- Last gear and output shaft of a servo; swings 95° each way.
- Heights from the gearbox floor, on its axis.
- Driver: 13 teeth, module 0.5, 25°, shift +0.2, 11.5 mm away, from 3.0 to 7.15 mm; above that, a 14.64 mm wheel; below, on the same axis, a 15.66 mm wheel with its top at 1.1 mm. Tooth play 0.024 mm, shared equally.
- Bearings 6 × 10 × 2.5 mm: lower at 1.45 mm, bore on a fixed post ending at 3.85 mm; upper at 9.7 mm, outer ring in the cover.
- Cover: 17.7 mm bore round the teeth; 6.2 mm shaft hole, top at 13.2 mm.
- Lever: standard 25-tooth spline, 5.9 mm, up to 17.8 mm; M3 × 6 screw.
- Sensor clip: round-ended, 5.24 × 3.64 mm, from 4.15 to 7.75 mm, pressed in, long axis pointing at the stop pin.
- Stop pin: 2 × 5 mm, 6.2 mm off axis, top at 9.3 mm.
- Load: 1.28 N m, with 105 N sideways at 19.85 mm.
- 50,000 a year.

Gear, shaft and spline are one piece of brass, so no joint between them has to carry 1.28 N m. With 33 teeth and 3.9 mm of face, 155 N gives about 180 MPa at the roots. Hard stalls can still mark the flanks.

Below the rim, a 12 mm skirt holds the lower bearing's outer ring in a light press fit, with 1 mm of wall. Above it, a 5.99 mm journal slides into the upper bearing. A 7 mm hub clears the neighbouring wheel.

The spline root is 5.25 mm. Around the M3 hole, torsion there is about 50 MPa and bending about 55 MPa. Its 90° vees run out below the cover's top, so the exposed 4.6 mm is full depth.

A round-ended slot takes the clip. The stop pin sits 2.5 mm deep in a hole 0.02 mm tight.

It is turned in two chuckings, slotted and splined on a mill, then hobbed.

The model, in CadQuery:

```python
"""Output gear."""

from math import acos, cos, pi, radians, sin, tan
import cadquery as cq

lead_in, fine_lead_in = 0.3, 0.15  # chamfers that find a seat; the fine one on thin walls and pins
module, count, shift, pressure_angle = 0.5, 33, -0.2, 25  # output teeth
backlash = 0.012  # comes off each tooth
end_float, head_room = 0.05, 0.1  # axial play under each compound gear, and over each stack of gears
face_gap = 0.35  # between wheels that pass over each other; their axial play takes 0.2 of it at most
pin_tight = 0.02
broken = 0.1
bush_proud = 0.15
first_face = 0.9
second_face = 1.2
third_pinion_l = 4.15
first_z = bush_proud + end_float  # undersides, from the deck
second_z = first_z + first_face + face_gap
third_z = second_z + second_face + face_gap
third_wheel_z = third_z + third_pinion_l
bearing = (6.0, 10.0, 2.5)  # MR106, open, above and below: bore, outside, width
lower_bearing_z, upper_bearing_z = second_z, 9.7
recess_d = bearing[1] - 0.005
journal_d = bearing[0] - 0.01
output_z, output_top = third_z - head_room, third_wheel_z - face_gap  # the toothed rim
skirt_d, hub_d, hub_top = 12.0, 7.0, upper_bearing_z - head_room  # under and over the rim
relief_d, relief_h = 8.0, 0.2  # clears the lower bearing's inner ring
slot_z, slot_l, slot_w, slot_depth = lower_bearing_z + bearing[2] + relief_h, 5.2, 3.6, 3.6  # takes the drive clip
stop_pin_d = 2.0
stop_pin_r = 6.2
stop_pin_depth = 2.5
stop_hole_d = stop_pin_d - pin_tight
spline_count, spline_d, spline_root_d, spline_land = 25, 5.9, 5.25, 0.12  # 25T standard servo spline, with vees of 90 deg
spline_z, spline_top, spline_chamfer = 13.2, 17.8, (0.35, 0.55)  # the chamfer: inwards, downwards
journal_top, spline_run_out = upper_bearing_z + bearing[2] - fine_lead_in, 0.9
horn_thread_d, horn_thread_l, tap_drill_d, tap_drill_l = 3.0, 6.0, 2.5, 8.0  # M3
tip_d = module * (count + 2 + 2 * shift)
root_d = module * (count - 2.5 + 2 * shift)


def turned(profile, origin=(0, 0, 0)):
    """Revolves a closed profile of (radius, height) points about the vertical through the origin."""
    return cq.Workplane("XZ", origin=origin).polyline(profile).close().revolve(360, (0, 0, 0), (0, 1, 0))


def polar(r, angle):
    return r * cos(angle), r * sin(angle)


def half_tooth(r):
    """Half the angle that an involute tooth fills at the radius r."""
    pressure = radians(pressure_angle)
    roll = acos(min(module * count / 2 * cos(pressure) / r, 1))
    thickness = pi / 2 + 2 * shift * tan(pressure) - backlash / module
    return thickness / count + tan(pressure) - pressure - tan(roll) + roll


def flank(k, r, side):
    return polar(r, 2 * pi * k / count + side * half_tooth(r))


def tooth_gaps(z_from, z_to):
    """The gaps of an involute gear; one tooth points along +X."""
    root, out = root_d / 2, tip_d / 2 + 0.05 * module
    middle = (root + out) / 2
    gaps = cq.Workplane("XY", origin=(0, 0, z_from)).circle(out + 1).moveTo(*flank(0, root, -1))
    for k in range(count):
        if k > 0:
            gaps = gaps.lineTo(*flank(k, root, -1))
        gaps = (
            gaps.threePointArc(flank(k, middle, -1), flank(k, out, -1))
            .lineTo(*flank(k, out, 1))
            .threePointArc(flank(k, middle, 1), flank(k, root, 1))
        )
    return gaps.close().extrude(z_to - z_from)


def serration():
    """The corners of the 25T spline, with straight flanks; one tooth points along +X."""
    pitch, tip, corners = 2 * pi / spline_count, spline_d / 2, []
    for k in range(spline_count):
        corners += [
            polar(tip, k * pitch - spline_land / 2 / tip),
            polar(tip, k * pitch + spline_land / 2 / tip),
            polar(spline_root_d / 2, (k + 0.5) * pitch),
        ]
    return corners


# The origin is on the deck
out, skirt, recess, journal, spline, c = tip_d / 2, skirt_d / 2, recess_d / 2, journal_d / 2, spline_d / 2, 2 * broken
low, recess_top, (inwards, downwards) = lower_bearing_z, lower_bearing_z + bearing[2], spline_chamfer
gear = turned([
    (0, slot_z), (relief_d / 2, slot_z), (relief_d / 2, recess_top), (recess, recess_top), (recess, low + lead_in), (recess + lead_in, low),
    (skirt - c, low), (skirt, low + c), (skirt, output_z), (out - c, output_z), (out, output_z + c), (out, output_top - c), (out - c, output_top),
    (hub_d / 2, output_top), (hub_d / 2, hub_top), (journal, hub_top), (journal, journal_top), (spline, journal_top + lead_in),
    (spline, spline_top - downwards), (spline - inwards, spline_top), (0, spline_top),
])

# Tapped hole for the horn screw
gear = (
    gear.faces(">Z").workplane()
    .cboreHole(tap_drill_d, horn_thread_d, horn_thread_l, tap_drill_l)
    .faces(">Z").edges(cq.selectors.RadiusNthSelector(0))
    .chamfer(fine_lead_in)
)

# Slot for the drive clip, hole for the stop pin
clip_slot = cq.Workplane("XY", origin=(0, 0, slot_z)).slot2D(slot_l, slot_w).extrude(slot_depth)
stop_hole = turned(
    [
        (0, 0), (stop_hole_d / 2 + fine_lead_in * tan(radians(35)), 0), (stop_hole_d / 2, -fine_lead_in),
        (stop_hole_d / 2, -stop_pin_depth), (0, -stop_pin_depth),
    ],
    origin=(stop_pin_r, 0, output_top),
)
gear = gear.cut(clip_slot).cut(stop_hole)

# The vees of the spline run out inside the cover
vees = turned([
    (0, spline_z), (spline_root_d / 2, spline_z),
    (spline + c, spline_z - spline_run_out * (1 + c / (spline - spline_root_d / 2))),
    (spline + c, spline_top), (0, spline_top),
]).cut(cq.Workplane("XY").polyline(serration()).close().extrude(spline_top))
gear = gear.cut(vees)

gear = gear.cut(tooth_gaps(output_z, output_top))

result = gear
```
